- Job: closes the back of a bench incubator over its electrics; taken off for service.
- Datum: panel centre, seen from behind, x right, y up, mm.
- Hood behind which it sits: 680 × 850 outside. M4 threads at (±329, ±130 and ±390), (0, −409) and (0, 416).
- Sockets and air inlets on a strip just inside must stay reachable: 560 × 44 round (0, −369).
- A sensor, 44 across, sticks out 19 at (−40, 307). A raised cover, 240 × 200, goes over it, centred at (0, 266), with M4 screws at (±129, 196 and 336).
- A hexagonal vent pipe, 14 across corners, passes through at (220, 159).
- About 30 W from the electrics must leave at the top by natural draught. No finger may reach in.
- The electrics run on 230 V mains, so the panel must be earthed. The cabinet's earth wire reaches its inner face at (−240, 111) and ends in a 6.3 mm push-on receptacle.
- Dry room air, wiped by hand. 1,500 a year.

The panel carries no load beyond its cover, and ten screws hold it against the cabinet. It can therefore stay flat: 1 mm DC01 steel, 676 × 846 mm, laser-cut and powder-coated, with no bends.

- Warm air leaves through 48 upright slots near the top edge, each 4 × 22 mm, about 41 cm² in all. At 4 mm wide they keep fingers out.
- A 600 × 56 mm window clears the sockets and lower air inlets.
- A 200 × 170 mm window lets the sensor through and gives access to it. The raised cover overlaps this by 20 mm at each side.
- The cover's screws need threads that 1 mm sheet cannot give, so four 5.4 mm holes take self-clinching nuts.
- The main screw holes are 5.5 mm for M4, which absorbs the tolerance of a folded hood.
- The vent pipe gets a 16 mm hole and does not touch.
- Screws through powder coat are no sure earth. A bought 6.3 mm tab is therefore welded to the bare inner face at (−240, 111) before coating, and its blade is masked. It needs no hole and is not in the model.

The model, in CadQuery:

```python
"""Rear panel."""

import cadquery as cq

WIDTH, HEIGHT, FOOT_H = 680, 850, 24
THIN = 1  # sheet gauges
MID = FOOT_H + HEIGHT / 2
CLINCH = {3: (4.2, 6.3, 1.5), 4: (5.4, 7.9, 2), 5: (6.4, 8.7, 2)}  # self-clinching nuts by thread: shank, body, height
STRIP_W = 634
PORT_Z = 80
COVER_W = 240
COVER_H = 200
COVER_Z = 715
VENT = (-220, 608)
REAR_SCREWS = [(x, MID + z) for x in (-329, 329) for z in (-390, -130, 130, 390)] + [(0, 40), (0, 865)]
COVER_SCREWS = [(s * (COVER_W / 2 + 9), COVER_Z + z) for s in (-1, 1) for z in (-70, 70)]


def seen_from_rear(places):
    """Places (x, z) of the machine in the panel's own frame."""
    return [(-x, z - MID) for x, z in places]


def window(width, height, z):
    """Cutter for an opening with rounded corners."""
    return (
        cq.Workplane("XY")
        .center(0, z - MID)
        .rect(width, height)
        .extrude(THIN)
        .edges("|Z")
        .fillet(5)
    )


SLOTS = [(104 * (i - 2.5) + 10 * (j - 3.5), 392) for i in range(6) for j in range(8)]

result = (
    cq.Workplane("XY")
    .rect(WIDTH - 4, HEIGHT - 4)
    .extrude(THIN)
    .cut(window(COVER_W - 40, COVER_H - 30, COVER_Z))
    .cut(window(STRIP_W - 34, 56, PORT_Z))
    .faces(">Z")
    .workplane(origin=(0, 0, 0))
    .pushPoints(SLOTS)
    .slot2D(22, 4, 90)
    .cutThruAll()
    .pushPoints(seen_from_rear(REAR_SCREWS))
    .hole(5.5)
    .pushPoints(seen_from_rear([VENT]))
    .hole(16)
    .pushPoints(seen_from_rear(COVER_SCREWS))
    .hole(CLINCH[4][0])
)
```
